Job: carry the guide of a cantilever arm on a machine's lower axis. 120 a year, indoors.

Datum: the centre of the four risers that it rests on, at their top; x right, y back.
- Risers at x = ±90, y = ±110. Each has a 5 mm dowel at its centre and M5 screws on 36 x 32.
- Ball nut housing, same plane: M6 at x = -7 and 11, y = ±15.
- On top, an upright 15 thick at x = -51.5, from y = -220 to 20: M6 from below at y = -205, -145, -65 and 5; 6 mm dowels at y = -125 and -85.
- Its two gussets: M6 from below at x = -94, y = -150 and 7.
- Sensor flag underneath: M4 at x = ±8, y = -48. Cable arm on top: M5 at x = -23 and 33, y = 126.

The arm tips forward with 110 N m about the front risers, and adds 780 N fore and aft, 88 above the datum.

All the neighbours meet this plate on two parallel faces, so it is a flat plate: 6061, milled, 250 x 360 x 15, with its front edge flush with the upright.

The thickness follows from the screws. M6 heads sink 7 mm, which leaves 8 mm of metal under them and lets both faces stay flat.

Bending at the front risers is 110 + 780 x 0.088 = about 180 N m. With 44 mm of width lost to a row of holes, 206 x 15² / 6 = 7,700 mm³ remains, so the stress is about 23 MPa.

Dowels fix the places and screws only clamp. The riser dowels enter slip holes from below, so the plate can be lifted off and come back true. The upright's dowels are pressed in from above. These holes are 9 deep.

The flag gets blind M4 threads and the cable arm M5 threads right through. The plate is anodised clear.

The part in build123d (millimetres):

```python
"""Saddle, drawn at its x and y on the machine: its top lies on z = 0, and the brief's datum is at (-35, 260, -15)."""

from typing import NamedTuple
from build123d import *

UP = (0, 0, 1)
DOWN = (0, 0, -1)
BACK = (0, 1, 0)
BOTH = (-1, 1)
SKIN = 1.52
PLATE = 3.04


class Guide(NamedTuple):
    """A profile rail and its block, to the catalogue."""
    width: float
    height: float
    waist: float
    pitch: float
    screw: int
    sink: float
    top: float
    gap: float
    block: tuple  # width, length of the steel, length over the seals
    holes: tuple  # along, across, depth


class Drive(NamedTuple):
    """A ball screw with its bearings, coupling and servo: the screw runs along +z from its shoulder, y points away from the seat."""
    d: float
    lead: float
    thread: float
    journal: tuple  # diameter, plain length, whole length
    stub: tuple  # drive end: diameter, length
    fixed: tuple  # bore, outside, width of each of the two bearings
    floating: tuple
    nut: tuple  # body, length behind the flange, flange, flats, bolt circle, screw, angle of the holes
    lock: float
    coupling: tuple  # diameter, from, to
    motor: tuple  # square, length, spigot, bolt circle, shaft, shaft length, screw
    flange: float  # the motor's face
    seat: float  # from the axis down to the seat
    retainer: tuple  # width, height, thickness, screw, screw pitch x, y
    buffer: float
    end: tuple  # the end support: from, to


RAIL_20 = Guide(20, 17.5, 14.6, 60, 5, 8.5, 30, 4.6, (44, 50.5, 77.5), (36, 32, 6))
RAIL_15 = Guide(15, 15, 11, 60, 4, 5.3, 28, 4.3, (34, 39.4, 61.4), (26, 26, 5))
LONG = Drive(20, 20, 527, (15, 28, 40), (12, 20), (15, 32, 9), (15, 32, 9), (39, 37, 62, 46, 50, 5, 60), 25, (34, -84, -43),
             (60, 90, 50, 70, 14, 30, 5), -93, 33, (52, 52, 5, 4, 40, 40), 36, (524, 542))  # X and Y
SEAT_Z = 915
X_RAIL_Y = (150, 370)
X_MIDDLE = -35
X_BLOCK_PITCH = 180
X_NUT = 251
X_SENSOR_Y = 198
X_AXIS = Location(Plane((236, 260, SEAT_Z + LONG.seat), (0, -1, 0), (-1, 0, 0)))
SADDLE_Z, SADDLE_T, SADDLE_X, SADDLE_Y = 1005, 15, (-160, 90), (40, 400)
SADDLE = Pos(0, 0, SADDLE_Z)
RISER_H = SADDLE_Z - SADDLE_T - SEAT_Z - RAIL_20.top
X_FLAG = (-35, 30, 63)  # middle, width, drop
ARM_X = -12
ARM_LIP = 39
UPRIGHT_T = 15
UPRIGHT_X = (ARM_X - ARM_LIP - RAIL_15.top - UPRIGHT_T, ARM_X - ARM_LIP - RAIL_15.top)
GUSSET_Y = (110, 267)
PITCH = {3: 0.5, 4: 0.7, 5: 0.8, 6: 1, 8: 1.25, 20: 2.5}
CORE = {3: 2.5, 4: 3.3, 5: 4.2, 6: 5, 8: 6.8, 20: 17.5}
CLEAR = {3: 3.4, 4: 4.5, 5: 5.5, 6: 6.6, 8: 9}
COUNTERBORE = {3: 6.2, 4: 7.8, 5: 9.5, 6: 11, 8: 14.5}
DOWEL_TIGHT = -0.02
DOWEL_SLIP = 0.02


class Screws(NamedTuple):
    """A set of screws: each seat is the place under a head, and grip is what lies between it and the thread."""
    m: int
    length: float
    grip: float
    seats: list
    head: str = "Cap"

    def into(self, frame):
        return self._replace(seats=[frame.inverse() * s for s in self.seats])

    def out_of(self, frame):
        return self._replace(seats=[frame * s for s in self.seats])


def facing(way, points):
    return [Location(Plane(p, z_dir=way)) for p in points]


def grid(dx, dy, z=0, at=(0, 0)):
    return [(at[0] + i * dx / 2, at[1] + j * dy / 2, z) for i in BOTH for j in BOTH]


def each(places, s):
    return s._replace(seats=[p * seat for p in places for seat in s.seats])


def block_screws(g, blocks, grip, screw):
    return Screws(g.screw, screw, grip, [b * s for b in blocks for s in facing(UP, grid(*g.holes[:2], g.top + grip))])


X_RAILS = [Pos(X_MIDDLE, y, SEAT_Z) for y in X_RAIL_Y]
X_BLOCKS = [r * Pos(s * X_BLOCK_PITCH / 2, 0, 0) for r in X_RAILS for s in BOTH]
X_BLOCK_SCREWS = block_screws(RAIL_20, X_BLOCKS, RISER_H + 10, 60)
RISERS, RISER_DOWEL = [b * Pos(0, 0, RAIL_20.top) for b in X_BLOCKS], Pos(0, 0, RISER_H)
X_NUT_TOP, Y_NUT_TOP = SADDLE_Z - SADDLE_T - SEAT_Z - LONG.seat, ARM_LIP + RAIL_15.top
CARRY_SCREWS = {top: Screws(6, 18, 8, facing(BACK, [(s * 15, top + 8, z) for s in BOTH for z in (9, 27)])) for top in (X_NUT_TOP, Y_NUT_TOP)}
X_NUT_AT = X_AXIS * Pos(0, 0, X_NUT)
X_FLAG_SCREWS = Screws(4, 8, SKIN, facing(DOWN, [(X_FLAG[0] + s * 8, X_SENSOR_Y + 14, -SADDLE_T - SKIN) for s in BOTH]), "Button")
X_CHAIN_ARM_SCREWS = Screws(5, 12, PLATE, facing(UP, [(x, SADDLE_Y[1] - 14, PLATE) for x in (-58, -2)]))
UPRIGHT_MID = sum(UPRIGHT_X) / 2
UPRIGHT_SCREWS = Screws(6, 20, 8, facing(DOWN, [(UPRIGHT_MID, y, -8) for y in (55, 115, 195, 265)]))
UPRIGHT_DOWELS = facing(UP, [(UPRIGHT_MID, y, 0) for y in (135, 175)])
GUSSETS = [Pos(UPRIGHT_X[0], y, 0) for y in GUSSET_Y]
GUSSET_FOOT_SCREW = Screws(6, 20, 8, facing(DOWN, [(-35, 0, -8)]))
CUT = Mode.SUBTRACT
UNDER = (Align.CENTER, Align.CENTER, Align.MAX)


def pocket(plane, x, y, radius, depth, mode=CUT):
    with BuildSketch(plane) as face:
        with Locations((sum(x) / 2, sum(y) / 2)):
            RectangleRounded(abs(x[1] - x[0]), abs(y[1] - y[0]), radius)
    extrude(face.sketch, -depth, mode=mode)


def drill(seats, d, depth, start=0):
    with Locations(*[s * Pos(0, 0, -start) for s in seats]):
        Cylinder(d / 2, depth, align=UNDER, mode=CUT)


def clearance(s, sink=0):
    drill(s.seats, CLEAR[s.m], s.grip)
    if sink:
        drill(s.seats, COUNTERBORE[s.m], sink, -sink)


def tap(s, through=None):
    """The thread for a set of screws: through a wall, or blind with its core drilled on."""
    depth = through or s.length - s.grip + 2
    drill(s.seats, s.m, depth, s.grip)
    if not through:
        drill(s.seats, CORE[s.m], depth + 3 * PITCH[s.m], s.grip)


def dowel_holes(seats, d, depth, upper=False):
    drill(seats, d + (DOWEL_SLIP if upper else DOWEL_TIGHT), depth, -depth if upper else 0)


with BuildPart() as saddle:
    pocket(Plane.XY, SADDLE_X, SADDLE_Y, 6, SADDLE_T, Mode.ADD)
    for s in (X_BLOCK_SCREWS.into(SADDLE), CARRY_SCREWS[X_NUT_TOP].out_of(X_NUT_AT).into(SADDLE), UPRIGHT_SCREWS, each(GUSSETS, GUSSET_FOOT_SCREW)):
        clearance(s, 8)
    tap(X_FLAG_SCREWS)
    tap(X_CHAIN_ARM_SCREWS, SADDLE_T)
    dowel_holes([SADDLE.inverse() * r * RISER_DOWEL for r in RISERS], 5, 9, True)
    dowel_holes(UPRIGHT_DOWELS, 6, 9)

result = saddle.part
```
